Background: a cable junction box stands on top of an underwater vehicle's chassis, under a hatch, and needs something to stand on. The datum is the middle of the box, at the level of the rails' tops.

1. Two rails run lengthwise, 152 to 182 to each side. Each has M8 threads 55 ahead of the datum and 55 behind it.
2. The box has a foot 140 long and 224 wide, with M6 screws at ±58 along and ±100 across; they reach 10 below its foot.
3. Four Ø24 cable glands hang 22 under the box, at ±35 both ways.
4. The closed hatch leaves 29 over the rails' outer edges.
5. Plugs that a hand must reach begin 90 behind the datum.
6. Load in a lift: 100 N. Sea water, 300 m.
7. Ten a year. The box comes off for service, from above.

A hundred newtons over a 304 mm gap is hardly a load, so threads and handling settle this plate. I make it 12 thick in anodised 6061. That gives the box's M6 screws their full 10 mm of thread, so nobody has to hold nuts underneath, and with 8 mm screw heads on top it stays under the 29 mm that the hatch leaves.

It is a rectangle, 154 long and 360 wide, cut by laser. It ends 77 behind the middle of the box, ahead of the plugs. Four Ø9 holes take the screws into the rails, with 22 from their centres to the plate's ends.

The glands pass through one opening, 104 × 160. That leaves 5 mm beside them lengthwise and more across, and lets the box lift off with its cables still in place. Strips 25 wide remain ahead of and behind the opening.

The model, in CadQuery:

```python
"""Junction deck. Its x is the station, measured aft from the tip of the vehicle's nose: the middle of the box is at x = 2125, y = 0.
The underside lies on the rails' tops, at z = 0."""

import cadquery as cq

RAIL_Y = (152, 182)
RAIL_MID_Y = sum(RAIL_Y) / 2
DECK_T = 12
JUNCTION_DECK_X = (2070, 2180)  # behind this deck a hand reaches the battery's plugs
DECK_END = 22
DECK_Y = RAIL_Y[1] - 2
JUNCTION_EARS = (58, 100)
CLEAR = {3: 3.4, 4: 4.5, 5: 5.5, 6: 6.6, 8: 9, 10: 11}


def corners(x, y, about=(0, 0)):
    return [(about[0] + i * x, about[1] + j * y) for i in (-1, 1) for j in (-1, 1)]


def deck_blank(x0, x1):
    """Decks reach from rail to rail; their x is the station."""
    return (
        cq.Workplane("XY", origin=((x0 + x1) / 2, 0, 0))
        .rect(x1 - x0, 2 * DECK_Y)
        .extrude(DECK_T)
        .edges("|Z")
        .fillet(10)
    )


def deck_screws(stations):
    return [(x, side * RAIL_MID_Y) for x in stations for side in (-1, 1)]


JUNCTION_X = sum(JUNCTION_DECK_X) / 2
JUNCTION_HOLES = corners(*JUNCTION_EARS, (JUNCTION_X, 0))
JUNCTION_DECK_THREADS = [(6, JUNCTION_HOLES)]

window = (
    cq.Workplane("XY", origin=(JUNCTION_X, 0, 0))
    .rect(104, 160)
    .extrude(DECK_T)
    .edges("|Z")
    .fillet(15)
)

result = (
    deck_blank(JUNCTION_DECK_X[0] - DECK_END, JUNCTION_DECK_X[1] + DECK_END)
    .cut(window)
    .faces(">Z")
    .workplane(origin=(0, 0, DECK_T))
    .pushPoints(deck_screws(JUNCTION_DECK_X))
    .hole(CLEAR[8])
)

# threads: (size, points), tapped through
for size, points in JUNCTION_DECK_THREADS:
    result = (
        result.faces(">Z")
        .workplane(origin=(0, 0, DECK_T))
        .pushPoints(points)
        .hole(size)
    )
```
